- Fixes a film knife to the swinging arm that carries it, behind a hot jaw.
- Origin: on the arm's front face, at the middle of the knife's thickness and width; mm.
- Arm: 12 thick, with two 5.5 holes 16 apart, 14.5 below the origin. Screws go in from the arm's back.
- Knife: 1.5 thick and level. Its tang is 28 wide, with two 4.5 holes 16 apart, 7 in front of the arm. The tang's end stands against the arm, which takes the push of the cut.
- The knife must come off from the front, with the holder left in place.
- Room: the jaw's back comes within 28 of the arm, and springs stand 22 to each side.
- Jaw at up to 240 °C close by; splashes of paste, wiped daily.
- 300 a year.

The arm itself takes the push of the cut, so this block only has to keep the tang down and in line. It is milled from stainless 304 bar, because it sits where paste can splash and gets wiped.

Its top face is 0.75 below the origin, half the knife's thickness, which puts the blade on the jaw's centre line. Two M4 threads in that face take the knife's screws from above, so the knife comes off while the block stays on the arm.

The block is 28 wide, like the tang, and 14 deep, half of the 28 that the jaw leaves it. M5 threads run right through that depth for the arm's screws.

The height of 19 follows from the two pairs of threads, which cross at right angles one above the other. The M4 drillings end 9.7 below the top, and 1.5 mm of metal is left before the M5 holes. Below these another 2.7 mm remains.

CAD program (OpenSCAD, mm):

```openscad
// Knife holder. The knife's tang lies on its top, and the arm against its back, y = 0.

$fn = 96;

eps = 0.01;

PITCH = 0.7;  // M4
KNIFE_T = 1.5;
TANG_W = 28;
HOLDER_T = 14;
HOLDER_H = 19;
HOLDER_PITCH = 16;
HOLDER_SCREW_Z = -14.5;

top = -KNIFE_T / 2;

// A hole from the origin along +z, open at its start.
module drill(d, depth) {
    translate([0, 0, -eps])
        cylinder(d = d, h = depth + eps);
}

// Blind tapped hole, drilled three pitches deeper than the thread.
module tap(m, depth, pitch) {
    drill(m - pitch, depth + 3 * pitch);
    drill(m, depth);
}

difference() {
    translate([-TANG_W / 2, -HOLDER_T, top - HOLDER_H])
        cube([TANG_W, HOLDER_T, HOLDER_H]);

    for (x = [-HOLDER_PITCH / 2, HOLDER_PITCH / 2]) {
        translate([x, -HOLDER_T / 2, top])
            rotate([180, 0, 0])
                tap(4, 7.6, PITCH);

        translate([x, 0, HOLDER_SCREW_Z])
            rotate([90, 0, 0])
                drill(5, HOLDER_T + eps);
    }
}
```
